Air for the outward stroke of a small cylinder enters through this piece, which closes the rear of the barrel and takes a push-on hose.

Measured from the barrel's rear face, on its axis:
- The barrel is 5 mm across. Its end wall is 3.7 mm thick and tapped M3 x 0.35 right through.
- At the end of its stroke, the piston's rivet head, 2 mm across, stands 0.4 mm into the far end of that hole. It must not be touched, and air must get past it.
- Hose: polyurethane, 4 mm outside, 2.5 mm inside.
- Fitting the hose pushes with 40 N along the axis, and a slipping hand with 15 N sideways, 7 mm behind the face.
- Air at 0.2 to 0.7 MPa, proof 1.2 MPa, no leak at the joint.
- Room behind the face: 16 mm.
- 10,000 a year; wiped down damp.

All of it is round, so it is turned from brass bar and nickel plated: first the threaded stub, then the barb, held by the stub.

The stub is 3.1 mm long. With the 0.4 mm rivet head that leaves 0.2 mm of the 3.7 mm wall free, enough for air to spread from the 1.2 mm hole. Sealant in about five full turns of thread closes the joint, and a flange 5 mm across and 0.5 mm thick sets the depth.

The barb is 7.5 mm long. Its 2.1 mm tip enters the 2.5 mm hose freely, and the 3.4 mm ridge stretches it by a third. The ridge's holding edge is rounded by 0.15 mm so that it doesn't cut the hose.

The sideways 15 N bends the stub most at its 2.5 mm thread relief, which reaches 1 mm into the barrel: 15 × 8 / 1.45 = 83 MPa, well under the brass's yield of about 310.

The model, in FreeCAD:

```python
"""Rear cover. Origin in the flange's face that seats on the tube."""

import math
import FreeCAD as App
import Part
from FreeCAD import Vector

EDGE = 0.1  # broken edges
BARB_L = 7.5
BARB_ROOT_D, BARB_ROOT_L = 3, 1.3
BARB_WAIST_D, BARB_WAIST_AT = 2.4, 1.8
BARB_RIDGE_D, BARB_RIDGE_AT, BARB_RIDGE_L = 3.4, 5, 0.4
BARB_TIP_D, BARB_TIP_AT = 2.1, 6.5
BARB_RIDGE_R, BARB_TIP_R = 0.15, 0.25
BARB_HOLE_D = 1.2
TUBE_D = 5
FLANGE_L = 0.5
STUB_D = 3
STUB_L = 3.1
STUB_RELIEF_D, STUB_RELIEF_L = 2.5, 1


def barb_outline(root):
    """From the barb's root to its tip."""
    steps = [
        (0, BARB_ROOT_D), (BARB_ROOT_L, BARB_ROOT_D),
        (BARB_WAIST_AT, BARB_WAIST_D), (BARB_RIDGE_AT, BARB_WAIST_D),
        (BARB_RIDGE_AT, BARB_RIDGE_D), (BARB_RIDGE_AT + BARB_RIDGE_L, BARB_RIDGE_D),
        (BARB_TIP_AT, BARB_TIP_D), (BARB_L, BARB_TIP_D),
    ]
    return [(root + x, d / 2) for x, d in steps]


def section(outline):
    """The half section between an outline and the axis."""
    points = [(outline[0][0], 0), *outline, (outline[-1][0], 0), (outline[0][0], 0)]
    return Part.Face(Part.makePolygon([Vector(x, r, 0) for x, r in points]))


def rim(shape, x, d):
    """The circular edge of diameter d at x."""
    circles = [e for e in shape.Edges if isinstance(e.Curve, Part.Circle)]
    return [e for e in circles if math.isclose(e.Curve.Radius, d / 2) and math.isclose(e.Curve.Center.x, x, abs_tol=1e-6)]


stub, relief, flange = STUB_D / 2, STUB_RELIEF_D / 2, TUBE_D / 2
cover = section([
    (-STUB_L, relief), (stub - relief - STUB_L, stub), (-STUB_RELIEF_L, stub), (-STUB_RELIEF_L, relief), (0, relief),
    (0, flange - EDGE), (EDGE, flange), (FLANGE_L - EDGE, flange), (FLANGE_L, flange - EDGE),
    *barb_outline(FLANGE_L),
]).revolve(Vector(0, 0, 0), Vector(1, 0, 0), 360)
cover = cover.makeFillet(BARB_RIDGE_R, rim(cover, FLANGE_L + BARB_RIDGE_AT, BARB_RIDGE_D))
cover = cover.makeFillet(BARB_TIP_R, rim(cover, FLANGE_L + BARB_L, BARB_TIP_D))
cover = cover.cut(Part.makeCylinder(BARB_HOLE_D / 2, STUB_L + FLANGE_L + BARB_L, Vector(-STUB_L, 0, 0), Vector(1, 0, 0)))

result = cover
Part.show(result)
```
